A holder carries one tool up and down in a plotter's head. Two per machine, 40,000 a year.

Origin: tool axis, lower end of its seat; y rearward.

- Tool: a cone 13 mm wide at z 0, 7 degrees a side, to z 13. A 2 mm wide rib behind reaches y 9.3, from z 7 up.
- Lock lever, 2.4 thick, slides 6 mm along y at z 6 to 8.4. Sprung pawls, 4 high from z 5.2 to 9.2, catch at x ±9.5, y 11.5.
- Two 4 mm rods at x ±8.5, y 25, in bushes 5.5 x 6 starting at z 37 and 87.
- A driven rack rides the same rods, z 59 to 87, on springs; stop it after 6 mm down.
- Sensors on the face y 17.5: screws x 2.2, leads x -3, at z -4.2 and 16.
- Contacts, 2 mm, at x ±4.2, z 9.

The tool pushes up with 49 N. Room: x ±18, y up to 38, less three things. In the middle, x ±12.5, the rack's teeth, its gear with the pin and its home sensor stand from y 29.5, and above z 66 the motor's shaft, x ±2.5, from y 28. The holder goes down 33 mm through the head's floor, which leaves x ±15.6. Behind y 21 that floor has only slots, at x ±5.2 and from ±12.9 to ±15.5, for all that lies below z 37.

The tool's 49 N acts 25 mm ahead of the rods, so stiffness decides the shape. A bare plate 2.5 mm thick would tilt by about 3.5 degrees between seat and lower lugs. With two flanks, 2 mm thick and reaching back to y = 37, it becomes a channel that tilts by about 0.03 degrees and sees some 3 MPa.

Glass-filled PBT adds stiffness and can be reamed. The moulded lugs are cored undersize and their 5.5 mm bores reamed in line, because the bushes must share one axis over 50 mm. Each bush then takes 49 x 25/50/2 = 12 N sideways.

A mould slide from above forms the taper seat. A flared notch behind it guides the tool's rib. Across the front runs the lever's slot, and each side has a row of notches at 1.2 mm pitch, so the lever holds wherever the wedge tightens.

A rib up the middle ends at z = 53 and stops the rack after 6 mm.

The part in CadQuery (millimetres):

```python
"""Tool holder. The slide with its holder; x is taken from the tool's axis. Its lugs are reamed for bushes. The brief's origin lies at y 103, z 122 here."""

import math
import cadquery as cq

DRAFT = 0.6
CLEAR3 = 3.4
TOOL_Y = 103
HOLDER_R = 10.5
HOLDER_Z = (122, 135)
LEVER_Z = (128, 130.4)
LEVER_TRAVEL = 6
LEVER_H = 4
SEAT_D, SEAT_TAPER, LEAD_IN, TOOL_RIB_Y, TOOL_RIB_Z = 13, 7, 0.6, 9.3, (129, 143)  # the taper seat: its small end, degrees a side; the tool's rib
FORK_TIP_Y = 1
PAWL_Y = 11.5
CLICK_X = 9.5
CLICK_H = 0.45
CLICK_PITCH = 1.2
SLIDE_X, SLIDE_Y, SLIDE_Z = 15.2, (120.5, 123), (114, 215)
ROD_X = 8.5
ROD_Y = 128
BUSH_D = 5.5
LUG_W = 8.6
LUG_Z = ((159, 164), (209, 215))
FLANK_T, FLANK_Y = 2, 140  # the slide is a channel, open to the rear
SPRING_L = 17
OVERTRAVEL = 6
RACK_Z = (LUG_Z[0][1] + SPRING_L, LUG_Z[1][0])
EYE_SCREW_X = 2.2
EYE_LEAD_X = -3
EYE_Z = 117.8
TOOL_EYE_Z = 138
TOOL_CONTACT_X = 4.2
TOOL_CONTACT_Z = 131
TOOL_CONTACT_D = 2
SLIDE_LEAD_Z = 152
SIDES = (-1, 1)


def rearward(start, end, x, z, sides=(1,)):
    """Drafted blocks from y start back to end, one for each side; they narrow on the way."""
    (x0, x1), (z0, z1) = x, z
    return (
        cq.Workplane("ZX", origin=(0, start, 0))
        .pushPoints([((z0 + z1) / 2, s * (x0 + x1) / 2) for s in sides])
        .rect(z1 - z0, x1 - x0)
        .extrude(end - start, taper=DRAFT)
    )


def forward(start, end, x, z, sides=(1,)):
    """Drafted blocks from y start forward to end, one for each side; they narrow on the way."""
    (x0, x1), (z0, z1) = x, z
    return (
        cq.Workplane("XZ", origin=(0, start, 0))
        .pushPoints([(s * (x0 + x1) / 2, (z0 + z1) / 2) for s in sides])
        .rect(x1 - x0, z1 - z0)
        .extrude(start - end, taper=DRAFT)
    )


def slope(degrees):
    return math.tan(math.radians(degrees))


def seat_r(z):
    return SEAT_D / 2 + (z - HOLDER_Z[0]) * slope(SEAT_TAPER)


def cut_holder_seat(body):
    """The tool's taper seat with its lead-in, a flared notch for the tool's rib, and a row of notches for each pawl of the lever."""
    top, mouth, y = HOLDER_Z[1] + 0.4, HOLDER_Z[1] - LEAD_IN, TOOL_Y + PAWL_Y
    bottom = HOLDER_Z[0] - 0.4
    seat = (
        cq.Workplane("XZ", origin=(0, TOOL_Y, 0))
        .polyline([(0, bottom), (seat_r(bottom), bottom), (seat_r(mouth), mouth), (seat_r(mouth) + top - mouth, top), (0, top)])
        .close()
        .revolve(360, (0, 0, 0), (0, 1, 0))
    )
    above = cq.Workplane("YX", origin=(0, 0, top))  # looks down; its coordinates are y, x
    n0, n1 = TOOL_Y + 5, TOOL_Y + TOOL_RIB_Y + 1.4
    notch = above.center((n0 + n1) / 2, 0).rect(n1 - n0, 4.6).extrude(top - TOOL_RIB_Z[0] + 1, taper=8)
    land = (CLICK_PITCH - 2 * CLICK_H) / 4
    clicks = [
        (y + k * CLICK_PITCH + u, CLICK_X + h)
        for k in range(-round(LEVER_TRAVEL / CLICK_PITCH), 2)
        for h, u in ((CLICK_H, -land - CLICK_H), (0, -land), (0, land), (CLICK_H, land + CLICK_H))
    ]
    start = clicks[0][0] - 0.1
    outline = [(start, HOLDER_R + 1), (start, CLICK_X + CLICK_H + 0.1), *clicks[1:], (clicks[-1][0], HOLDER_R + 1)]
    row = (
        cq.Workplane("YX", origin=(0, 0, top))
        .polyline(outline)
        .close()
        .extrude(top - (LEVER_Z[1] - LEVER_H + 0.5), taper=DRAFT)
    )
    return body.cut(seat).cut(notch).cut(row).cut(row.mirror("YZ"))


def cut_holder_cores(body):
    """Hollow the holder from behind, and form the holes for a powered tool's contacts."""
    floor, (h0, h1) = TOOL_Y + TOOL_RIB_Y + 2.4, HOLDER_Z
    contacts = (
        cq.Workplane("XZ", origin=(0, floor, 0))
        .pushPoints([(s * TOOL_CONTACT_X, TOOL_CONTACT_Z) for s in SIDES])
        .circle(TOOL_CONTACT_D / 2)
        .extrude(floor - TOOL_Y - 4)
    )
    return (
        body.cut(forward(SLIDE_Y[1], floor, (0.9, CLICK_X - 1.7), (h0 + 2.3, h1 - 2.1), SIDES))
        .cut(forward(floor + 1, TOOL_Y + 8.8, (3, CLICK_X - 1.8), (h0 + 2.4, TOOL_CONTACT_Z - 2.6), SIDES))
        .cut(contacts)
    )


EYE_HOLES = [(x, z) for z in (EYE_Z, TOOL_EYE_Z) for x in (EYE_SCREW_X, EYE_LEAD_X)]

(y0, y1), (h0, h1), r, rear = SLIDE_Y, HOLDER_Z, HOLDER_R, ROD_Y + LUG_W / 2

holder = (
    cq.Workplane("XZ", origin=(0, y1, 0))
    .center(0, sum(SLIDE_Z) / 2)
    .rect(2 * SLIDE_X, SLIDE_Z[1] - SLIDE_Z[0])
    .extrude(y1 - y0)
    .edges("|Y")
    .fillet(1)
)
holder = (
    holder.union(forward(y0, TOOL_Y - r, (-r - 0.2, r + 0.2), (h0 - 0.2, h1 + 0.2)))
    .faces("<Y")
    .edges("<X or >X")
    .fillet(r - 0.3)
)

# against the tool's force
flank_z = (h0, SLIDE_Z[1] - 1)
inside = [cq.selectors.NearestToPointSelector((s * (SLIDE_X - FLANK_T), y1, sum(flank_z) / 2)) for s in SIDES]
holder = (
    holder.union(rearward(y1, FLANK_Y, (SLIDE_X - FLANK_T, SLIDE_X), flank_z, SIDES))
    .edges(inside[0] + inside[1])
    .fillet(FLANK_T / 2)
)

for low, high in LUG_Z:
    lugs = rearward(y1, rear - 0.1, (ROD_X - LUG_W / 2, SLIDE_X - 1), (low - 0.05, high + 0.05), SIDES)
    lug_bores = (
        cq.Workplane("XY", origin=(0, 0, low - 1))
        .pushPoints([(s * ROD_X, ROD_Y) for s in SIDES])
        .circle(BUSH_D / 2)
        .extrude(high - low + 2)
    )
    holder = holder.union(lugs).cut(lug_bores)

holder = holder.union(rearward(y1, rear - 0.8, (-1, 1), (TOOL_EYE_Z + 6, RACK_Z[0] - OVERTRAVEL + 0.05)))  # ends the rack's overtravel
holder = holder.union(rearward(y1, rear - 0.8, (-4.8, -3.3), (SLIDE_LEAD_Z - 5, SLIDE_LEAD_Z)))  # the leads are wedged between this and the rib
holder = cut_holder_cores(cut_holder_seat(holder))
holder = holder.cut(rearward(TOOL_Y - r - 1, TOOL_Y + FORK_TIP_Y + 2, (-r - 2, r + 2), (LEVER_Z[0] - 0.3, LEVER_Z[1] + 0.14)))

# screws and leads of the sensors under and over the holder
holder = holder.cut(cq.Workplane("XZ", origin=(0, y1, 0)).pushPoints(EYE_HOLES).circle(CLEAR3 / 2).extrude(y1 - y0))

result = holder
```
